The outer half of a small gearbox is yours; it also carries the wheel's shaft. Measure from the shaft's axis, with z outward from the gearbox's mounting face and x toward the motor.

The inner half has the outline x −12 to 24, 22.5 high. It meets yours at z 1.5, climbing to z 10 between x 14.5 and 16.5, and has lugs for 1.9 mm screws: two from the front at y ±3.3, z 3.9, one each from above and below at x 0, z 6.2. Gears sweep 9.4 mm round x 0 and 9.1 round x 12, up to z 18.4. A 2 mm pin at x 12 ends at z 21. The shaft's journal is 6.4 mm and takes 45 N. Two M3 screws with 7 mm washers seat at z 19.5, x 20.5, y ±8.75, 0.3 kN each.

The motor, 20.1 round with 15.1 flats and a 6.15 nose, starts at x 24, axis z 10. A strap window of 2.6 × 3.9 pulls rearward at x 28.3. The wheel hub, 15.6 across, begins at z 21.2, the tyre at z 24. Yearly need: 20,000.

The gears almost fill the height, so the walls are 1.5 mm and the largest gear runs about 0.3 mm from them. ABS, injection moulded, suits such a thin closed shell, and the whole cavity draws toward the seam.

The journal runs directly in the shell. A low ring round the 6.5 mm bore lengthens the bearing from 1.5 to 2.3 mm, so 45 N gives 45 / (6.4 × 2.3) = 3 MPa. The ring ends at z 20.8, which leaves 0.4 mm to the wheel hub.

The pin needs more depth than the wall has. A closed boss up to z 22.4 holds its last 2.5 mm, beside the hub.

Each M3 screw passes a boss merged with the wall. Under the washer, 300 N on 29 mm² is 10 MPa, which ABS can hold. Shallow flats on the drafted walls seat the small screws' heads. The half neck at the motor end lies against one of the motor's flats, so it can't turn, and has a ramped lug for the strap.

CAD program (CadQuery, mm):

```python
"""Gear case."""

import math
import cadquery as cq

DRAFT = 0.6
SLOPE = math.tan(math.radians(DRAFT))
SIDES = (1, -1)
WASHER_T = 0.5
CASE_FRONT, CASE_REAR, CASE_H, CASE_W, CASE_WALL, CASE_R = -12, 24, 22.5, 20, 1.5, 4
SEAM_RAMP = (14.5, 16.5)
NECK_END, NECK_W, LUG_X, LUG = 32, 18, 29.5, (2.4, 3.6, 1.8)
MOUNT_X, MOUNT_PITCH, MOUNT_HOLE = 20.5, 17.5, 3.4  # TT gear motor pattern
MOUNT_BOSS = 7.6  # the seat of an M3 washer
MOUNT_BOSS_FOOT = MOUNT_BOSS + CASE_W * SLOPE
MOUNTS = [(MOUNT_X, s * MOUNT_PITCH / 2) for s in SIDES]
FRONT_SCREW_Y, FRONT_SCREW_Z, TOP_SCREW_Z, SPOT_FACE = 3.3, 3.9, 6.2, 0.5
CASE_CLEAR = 2.1
CASE_SPOT = 4.2
MODULE = 0.5
SMALL_TEETH = 16
LARGE_TEETH = 32
PIN_X = MODULE * (SMALL_TEETH + LARGE_TEETH) / 2
PIN_L = 20
PIN_Z = 1
PIN_SOCKET = 2.02
JOURNAL_D = 6.4
RUN_PLAY = 0.1
MOTOR_D = 20.1
MOTOR_AF = 15.1
MOTOR_NOSE = (6.15, 1.7)
BED_PLAY, NOSE_PLAY = 0.2, 0.06
MOTOR_Z = CASE_W / 2


def case_plan(inset=0.0):
    plan = (
        cq.Sketch()
        .rect(CASE_REAR - CASE_FRONT - 2 * inset, CASE_H - 2 * inset)
        .vertices("<X")
        .fillet(CASE_R - inset)
        .reset()
    )
    if not inset:
        plan = plan.vertices(">X").fillet(1.5).reset()
    return plan


def case_block(z0, z1, inset=0.0):
    return (
        cq.Workplane("XY", origin=((CASE_FRONT + CASE_REAR) / 2, 0, z0))
        .placeSketch(case_plan(inset))
        .extrude(z1 - z0, taper=DRAFT)
    )


def gear_room(z0, z1):
    """The room of the gears, drafted from z0 to z1, less the bosses of the two long screws."""
    room = case_block(z0, z1, CASE_WALL)
    for x, y in MOUNTS:
        room = room.cut(cq.Solid.makeCone(2.55, 2.55 + (z1 - z0) * SLOPE, z1 - z0, cq.Vector(x, y, z0)))
    return room


def under_seam(reach=60):
    """All that lies on the lid's side of the seam, which steps up to the motor's axis."""
    return (
        cq.Workplane("XZ")
        .polyline([
            (-reach, -reach),
            (reach, -reach),
            (reach, MOTOR_Z),
            (SEAM_RAMP[1], MOTOR_Z),
            (SEAM_RAMP[0], CASE_WALL),
            (-reach, CASE_WALL),
        ])
        .close()
        .extrude(reach, both=True)
    )


def motor_bed():
    """The room of the motor in the neck; its end wall leans away from the seam."""
    start = CASE_REAR - 0.09
    flat = (MOTOR_AF + BED_PLAY) / 2
    profile = (
        cq.Workplane("XZ")
        .polyline([
            (start, MOTOR_Z),
            (start + flat * SLOPE, MOTOR_Z - flat),
            (NECK_END, MOTOR_Z - flat),
            (NECK_END, MOTOR_Z + flat),
            (start + flat * SLOPE, MOTOR_Z + flat),
        ])
        .close()
        .extrude(CASE_H, both=True)
    )
    barrel = (
        cq.Workplane("YZ", origin=(CASE_REAR - 0.1, 0, MOTOR_Z))
        .circle((MOTOR_D + BED_PLAY) / 2)
        .extrude(NECK_END - CASE_REAR + 0.1)
    )
    nose = (
        cq.Workplane("YZ", origin=(CASE_REAR - 2, 0, MOTOR_Z))
        .circle((MOTOR_NOSE[0] + NOSE_PLAY) / 2)
        .extrude(2)
    )
    return barrel.intersect(profile).union(nose)


def neck():
    """The case's half of the neck, with the lug for the strap."""
    z = MOTOR_Z + NECK_W / 2
    profile = (
        cq.Workplane("XZ")
        .polyline([
            (CASE_REAR - 1, MOTOR_Z),
            (NECK_END, MOTOR_Z),
            (NECK_END - NECK_W / 2 * SLOPE, z),
            (CASE_REAR - 1, z),
        ])
        .close()
        .extrude(CASE_H, both=True)
    )
    lug = (
        cq.Workplane("XZ")
        .polyline([
            (LUG_X - LUG[0] / 2, z),
            (LUG_X + LUG[0] / 2, z),
            (LUG_X - LUG[0] / 2 + 0.8, z + LUG[2]),
            (LUG_X - LUG[0] / 2, z + LUG[2]),
        ])
        .close()
        .extrude(LUG[1] / 2, both=True)
    )
    return (
        cq.Workplane("YZ", origin=(CASE_REAR - 1, 0, MOTOR_Z))
        .circle((CASE_H - 0.3) / 2)
        .extrude(NECK_END - CASE_REAR + 1)
        .intersect(profile)
        .union(lug)
    )


def mount_bosses(z):
    """The bosses round the two long screws, from the seam to their seats at z."""
    return (
        cq.Workplane("XY", origin=(0, 0, MOTOR_Z))
        .pushPoints(MOUNTS)
        .circle(MOUNT_BOSS_FOOT / 2)
        .extrude(z - MOTOR_Z, taper=DRAFT)
    )


MOUNT_SEAT = CASE_W - WASHER_T
CASE_SCREWS = [
    cq.Plane(origin=(CASE_FRONT + SPOT_FACE, s * FRONT_SCREW_Y, FRONT_SCREW_Z), xDir=(0, 1, 0), normal=(-1, 0, 0))
    for s in SIDES
]
CASE_SCREWS += [
    cq.Plane(origin=(0, s * (CASE_H / 2 - SPOT_FACE), TOP_SCREW_Z), xDir=(1, 0, 0), normal=(0, s, 0))
    for s in SIDES
]

washer_seats = (
    cq.Workplane("XY", origin=(0, 0, MOUNT_SEAT))
    .pushPoints(MOUNTS)
    .circle(MOUNT_BOSS / 2)
    .extrude(WASHER_T)
)
pin_socket = (
    cq.Workplane("XY", origin=(PIN_X, 0, PIN_Z + PIN_L + 0.3 - 4))
    .circle(PIN_SOCKET / 2)
    .extrude(4)
)
journal = cq.Workplane("XY").circle((JOURNAL_D + RUN_PLAY) / 2).extrude(2 * CASE_W)

case = (
    case_block(CASE_WALL, CASE_W)
    .faces(">Z")
    .edges()
    .fillet(1.1)
    .cut(under_seam())
    .union(neck())
    .cut(washer_seats)
    .union(mount_bosses(MOUNT_SEAT))
    .cut(gear_room(CASE_WALL, CASE_W - CASE_WALL))
    .cut(motor_bed())
    .union(cq.Workplane(obj=cq.Solid.makeCone(5, 4.7, 0.8, cq.Vector(0, 0, CASE_W))))
    .union(cq.Workplane(obj=cq.Solid.makeCone(2.2, 2, 2.4, cq.Vector(PIN_X, 0, CASE_W))))
    .cut(pin_socket)
    .cut(journal)
)

# drafted holes, which narrow downward to the seam
for x, y in MOUNTS:
    depth = CASE_W - MOTOR_Z
    case = case.cut(
        cq.Solid.makeCone(
            MOUNT_HOLE / 2, MOUNT_HOLE / 2 - depth * SLOPE, depth, cq.Vector(x, y, CASE_W), cq.Vector(0, 0, -1)
        )
    )

for plane in CASE_SCREWS:
    case = case.cut(cq.Workplane(plane).circle(CASE_SPOT / 2).extrude(1))
    case = case.cut(cq.Workplane(plane).circle(CASE_CLEAR / 2).extrude(-CASE_WALL))

result = case
```
